Please design the open tub that carries a palm-sized toy pet. A child lifts the pet straight up and out.

Datum: the middle of the tub's inner floor, on which the pet stands, z up, pet's nose toward −y, millimetres.

- The pet weighs 40 g. It stands on two wheels at y = 1 and a front skid at y = −17.5. Its egg-shaped body is widest, 40, at y = −4 and z = 17. It runs from y = −30.5 to 25, and the tail to 31.5. Its chin is at y = −28.3 at z = 7.5, and at z = 16 the body is still 38.8 wide at y = −12.8.
- It may slide forward 4 at most, and must never wedge at its flanks.
- A later lid rests at z = 31.5. Its hinge needs an opening 12.4 x 4.4 in the rear end, centred at z = 26.9. Its catch needs a ledge at the front end, 13 wide, standing out 1, with its top at z = 30.9.
- Whole tub within 120 x 65.
- It gets dropped from tables, indoors.

We need 200,000 a year.

The tub must locate the pet without gripping it, so the work is in the walls on its floor. Two walls curved to a 55 mm radius flank the body with about 0.9 mm a side. A bowed fence, 7.5 mm above the floor, meets the chin after 3.2 mm. The flanks would only touch after 5.8 mm, so the pet cannot wedge.

ABS, injection moulded, suits 200,000 a year and table falls. The bowl is 1.5 mm thick and tapers 6 degrees, which frees it from the mould. Fence and flank walls meet the floor in 0.75 mm rounds, since a sharp corner there would crack first. A rib as tall as each flank wall ties it to the side.

The rim is 107 x 58 mm, with an 8.5 mm band outside and a step inside. The hinge opening pierces this band and needs the mould's one slide. The catch ledge stands on the opposite end.

CAD program (CadQuery, mm):

```python
"""Tub. Its z = 0 is the underside of the floor, 1.5 mm below the brief's datum."""

from math import cos, radians, sqrt, tan
import cadquery as cq

DRAFT = 0.6
TUB_L, TUB_W, TUB_H, TUB_R, TUB_WALL = 107, 58, 33, 22, 1.5
TUB_BAND, TUB_BAND_WALL, TUB_STEP_Z, TUB_TUCK = 8.5, 1.3, 26, 0.8
TUB_TAPER, TUB_FOOT_R = 6, 9
TUB_ROOT_R, CRADLE_ROOT_Y = TUB_WALL / 2, range(-25, 6, 3)  # the round where fence and cradle walls meet the floor, and its sections
TUB_RIB, TUB_RIB_Y, TUB_RIB_X, TUB_RIB_R = 1.1, 27, 23.8, 0.8
WINDOW_W, WINDOW_H, WINDOW_RIB_X, END_RIB_Y = 12.4, 4.4, 7.1, 49
CATCH_W, CATCH_OUT, CATCH_H, CATCH_RIB_X = 13, 1, 1.8, 3.8
CRADLE_X, CRADLE_R, CRADLE_H, CRADLE_Y, CRADLE_BLEND = 21.5, 55, 21.5, -6, 6
CRADLE_SIDE = [(-24, 0), (-23.9, 4), (-17, CRADLE_H), (-2, CRADLE_H), (3, 4), (3.1, 0)]
CRADLE_TIE_Y = -3.2
FENCE_Y, FENCE_W, FENCE_R, FENCE_H = -32, 37, 85, 9  # stops the chin after 3.2 mm; the cradle walls would pinch the flanks only after 5.8
FAR = 60


def wall(x0, x1, y0, y1, z0, z1):
    """A wall or rib on the outline at z0, drafted toward z1."""
    return (
        cq.Workplane("XY", origin=((x0 + x1) / 2, (y0 + y1) / 2, z0))
        .rect(x1 - x0, y1 - y0)
        .extrude(z1 - z0, taper=DRAFT)
    )


def hung_block(width, length, radius, z, depth, taper):
    """A block with rounded corners, on the outline at z and narrowing downward."""
    lean = depth * tan(radians(taper))
    top = cq.Sketch().rect(width, length).vertices().fillet(radius)
    bottom = cq.Sketch().rect(width - 2 * lean, length - 2 * lean).vertices().fillet(radius - lean)
    return (
        cq.Workplane("XY", origin=(0, 0, z))
        .placeSketch(top, bottom.moved(cq.Location(cq.Vector(0, 0, -depth))))
        .loft()
    )


def tub_block(inset, z, depth, taper):
    return hung_block(TUB_W - 2 * inset, TUB_L - 2 * inset, TUB_R - inset, z, depth, taper)


def tub_bowl(inset):
    """The tub below its step, or what lies deeper than inset under its outside."""
    return (
        tub_block(TUB_TUCK + inset, TUB_STEP_Z, TUB_STEP_Z - inset, TUB_TAPER)
        .faces("<Z").edges().fillet(TUB_FOOT_R - inset)
    )


def bowed_wall(radius, height):
    """A ring of the tub's rib thickness, drafted on both faces."""
    lean, half = height * tan(radians(DRAFT)), TUB_RIB / 2
    return (
        cq.Workplane("XZ")
        .polyline([(radius - half - lean, 0), (radius + half + lean, 0), (radius + half, height), (radius - half, height)])
        .close()
        .revolve(360, (0, 0), (0, 1))
    )


def cradle_root(y, sunk=0.02):
    """A section at y through the rounds on both sides of the cradle wall's foot, where the floor curves up."""
    r, floor_r, taper = TUB_ROOT_R, TUB_FOOT_R - TUB_WALL, radians(TUB_TAPER)
    flat = TUB_W / 2 - TUB_TUCK - TUB_WALL - (TUB_STEP_Z - TUB_FOOT_R) * tan(taper) - floor_r / cos(taper)
    half, arcs, feet = TUB_RIB / 2 + (CRADLE_H - TUB_WALL) * tan(radians(DRAFT)), [], []
    for side in (-1, 1):
        x = CRADLE_X - CRADLE_R + sqrt((CRADLE_R + side * half) ** 2 - (y - CRADLE_Y) ** 2) + side * (r - sunk)
        out = max(x - flat, 0)
        drop = sqrt((floor_r - r + sunk) ** 2 - out ** 2)
        centre = cq.Vector(x, y, TUB_FOOT_R - drop)
        to_wall, to_floor = cq.Vector(-side, 0, 0), cq.Vector(out, 0, -drop).normalized()
        arcs.append(cq.Edge.makeThreePointArc(*(centre + way.normalized() * r for way in (to_wall, to_wall + to_floor, to_floor))))
        feet.append(centre + to_floor * (r + TUB_WALL / 3))
    under = cq.Wire.makePolygon([arcs[0].endPoint(), *feet, arcs[1].endPoint()])
    top = cq.Edge.makeLine(arcs[1].startPoint(), arcs[0].startPoint())
    return cq.Wire.assembleEdges([arcs[0], *under.Edges(), arcs[1], top])


def tub_window():
    return (
        cq.Workplane("XZ")
        .workplane(offset=-TUB_L / 2 + TUB_TUCK + TUB_WALL - 0.5)
        .center(0, TUB_STEP_Z + 0.2 + WINDOW_H / 2)
        .rect(WINDOW_W, WINDOW_H)
        .extrude(-FAR)
        .edges("|Y").fillet(0.8)
    )


lean = 2 * TUB_STEP_Z * tan(radians(DRAFT))
half, rib_top = (TUB_RIB + lean) / 2, TUB_STEP_Z - 0.2
roots = cq.Solid.makeLoft([cradle_root(y) for y in CRADLE_ROOT_Y])

cradle = (
    cq.Workplane("YZ")
    .polyline(CRADLE_SIDE).close()
    .extrude(TUB_W / 2)
    .edges("|X").edges(">Z").edges("<Y").fillet(CRADLE_BLEND)
    .intersect(bowed_wall(CRADLE_R, CRADLE_H + 1).translate((CRADLE_X - CRADLE_R, CRADLE_Y, 0)).union(roots))
)

fence = (
    bowed_wall(FENCE_R, FENCE_H)
    .translate((0, FENCE_Y + FENCE_R, 0))
    .intersect(wall(-FENCE_W / 2, FENCE_W / 2, FENCE_Y - 5, FENCE_Y + 5, -1, FENCE_H + 1))
)


def at_fence_foot(edge):
    """Whether an edge of the hollow runs along the foot of the fence."""
    middle = cq.Vertex.makeVertex(*edge.positionAt(0.5).toTuple())
    return edge.Center().z < TUB_WALL + 0.5 and middle.distance(fence.val()) < 1e-3


# The bowl's hollow, less the fence and the round at its foot
room = tub_bowl(TUB_WALL).cut(fence).edges().filter(at_fence_foot).fillet(TUB_ROOT_R)

# Ribs and cradle walls, trimmed inside the wall
ribs = cradle.union(wall(CRADLE_X - 0.3, TUB_W / 2, CRADLE_TIE_Y - half, CRADLE_TIE_Y + half, 0, CRADLE_H))
for y in (-TUB_RIB_Y, TUB_RIB_Y):
    rib = wall(TUB_RIB_X - lean / 2, TUB_W / 2, y - half, y + half, 0, rib_top)
    ribs = ribs.union(rib.edges(">Z").edges("<X").fillet(TUB_RIB_R))
ribs = (
    ribs
    .union(wall(WINDOW_RIB_X - half, WINDOW_RIB_X + half, END_RIB_Y - lean / 2, TUB_L / 2, 0, rib_top))
    .union(wall(CATCH_RIB_X - half, CATCH_RIB_X + half, -TUB_L / 2, -END_RIB_Y + lean / 2, 0, rib_top))
)
ribs = ribs.union(ribs.mirror("YZ")).intersect(tub_bowl(TUB_WALL / 2))

# Bowl and stepped rim
tub = (
    tub_bowl(0)
    .union(tub_block(0, TUB_H, TUB_BAND, 1))
    .cut(tub_block(TUB_BAND_WALL, TUB_H, TUB_H - TUB_STEP_Z, 1))
    .cut(room)
    .faces(">Z").edges().fillet(0.3)
    .union(ribs)
)

# The lid's catch ledge and hinge window
catch = hung_block(CATCH_W, 2, 0.8, TUB_H - 0.6, CATCH_H, 1).translate((0, -TUB_L / 2 - CATCH_OUT + 1, 0))
result = tub.union(catch).cut(tub_window())
```
